Inside a laboratory drying cabinet, two slim uprights on each side wall carry the shelf rails, which users move without tools in steps of 20 mm or less over at least 430 mm of height. Each upright is fixed to the inner faces of two horizontal tubes, reached only from inside the cabinet: from mid-height, the tubes' facing edges are at ±240 mm, their 3.3 mm holes at ±244.5 mm and projecting ledges at ±250.5 mm, the hole spacing may be 0.5 mm out, and a glazing lip stands 10.5 mm outboard of the tube faces. Rails hang on hooks 9.6 mm wide that need an opening 3 mm high when tilted in and reach 6 mm behind the upright's front face; one hook brings up to 42 N and all of them together 140 N; surfaces are wiped with detergent and 70% ethanol, and 4,000 uprights are made a year.

The rails need a row of identical openings with free space behind them. A channel in 1 mm stainless 304 gives both and stands the wiping uncoated. A turret punch makes the slots and marks in the flat sheet, and a brake folds the flanges.

- **Slots:** 26 of 10 x 3 mm at 17.5 mm pitch, which spans 437.5 mm. They leave the hooks 0.4 mm of side play and end 2 mm short of the bends, so folding doesn't distort them.
- **Channel:** 18 mm wide. Its 7 mm flanges stiffen the slotted web, enclose the hooks and stay clear of the glazing lip.
- **End tabs:** 13 mm wide, for blind rivets. The lower hole is a 4.3 mm slot that takes up the frame's error, so the upper rivet carries all 140 N: 44 MPa on 3.2 x 1 mm of sheet.
- **Marks:** ticks above every third slot, long and short in turn, help to set a rail level. A clipped corner shows the top, since an inverted upright would have its slots 8 mm lower.

The model, in build123d:

```python
"""Upright. Slotted channel; its end tabs are riveted to the side bars."""

from build123d import *

WIDTH, HEIGHT, DEPTH = 304, 520, 375
TUBE = 20
DOOR_GAP = 4
BODY_D = DEPTH - TUBE - DOOR_GAP
SPAN_X, SPAN_Y, SPAN_Z = (size - 2 * TUBE for size in (WIDTH, BODY_D, HEIGHT))
UPRIGHT_W = 18
UPRIGHT_D = 7
SHEET = 1
TAB_W, TAB_L, UPRIGHT_END_GAP = 13, 10, 0.5  # end tabs
RIVET_HOLE = 3.3
UPRIGHT_RIVET_IN, RIVET_SLOT = 4.5, 4.3  # the lower hole is a slot, for the frame's tolerance
UPRIGHT_RIVET_Z = SPAN_Z / 2 + UPRIGHT_RIVET_IN
TOP_MARK = 4  # the upper tab has a clipped corner
SLOT_L, SLOT_H, SLOT_PITCH, SLOTS = 10, 3, 17.5, 26
SLOT_RISE = 4  # slots lie at the rail's top edge so that its hooks tilt in
SLOT_Z = [SLOT_RISE + (k - (SLOTS - 1) / 2) * SLOT_PITCH for k in range(SLOTS)]
TICK_W, TICK_D, TICK_UP = 1, 0.2, 5  # ticks above every third slot, long and short in turn, to set the rails level by
TICKS = {10: [z + TICK_UP for z in SLOT_Z[3::6]], 5: [z + TICK_UP for z in SLOT_Z[::6]]}  # by length

with BuildPart() as upright:
    with BuildSketch() as section:
        Rectangle(UPRIGHT_D, UPRIGHT_W, align=(Align.MIN, Align.CENTER))
        fillet(section.vertices().group_by(Axis.X)[0], 2 * SHEET)
        with Locations((SHEET, 0)):
            RectangleRounded(2 * UPRIGHT_D, UPRIGHT_W - 2 * SHEET, SHEET, align=(Align.MIN, Align.CENTER), mode=Mode.SUBTRACT)
    extrude(amount=SPAN_Z / 2 - UPRIGHT_END_GAP, both=True)
    Box(SHEET, TAB_W, SPAN_Z + 2 * TAB_L, align=(Align.MIN, Align.CENTER, Align.CENTER))
    chamfer(upright.edges().group_by(Axis.Z)[-1].sort_by(Axis.Y)[0], TOP_MARK)
    with BuildSketch(Plane.YZ):
        with Locations([(0, z) for z in SLOT_Z]):
            Rectangle(SLOT_L, SLOT_H)
        with Locations((0, UPRIGHT_RIVET_Z)):
            Circle(RIVET_HOLE / 2)
        with Locations((0, -UPRIGHT_RIVET_Z)):
            SlotOverall(RIVET_SLOT, RIVET_HOLE, rotation=90)
    extrude(amount=SHEET, mode=Mode.SUBTRACT)
    with BuildSketch(Plane.YZ):
        for length, heights in TICKS.items():
            with Locations([(0, z) for z in heights]):
                Rectangle(length, TICK_W)
    extrude(amount=TICK_D, mode=Mode.SUBTRACT)

result = upright.part
```
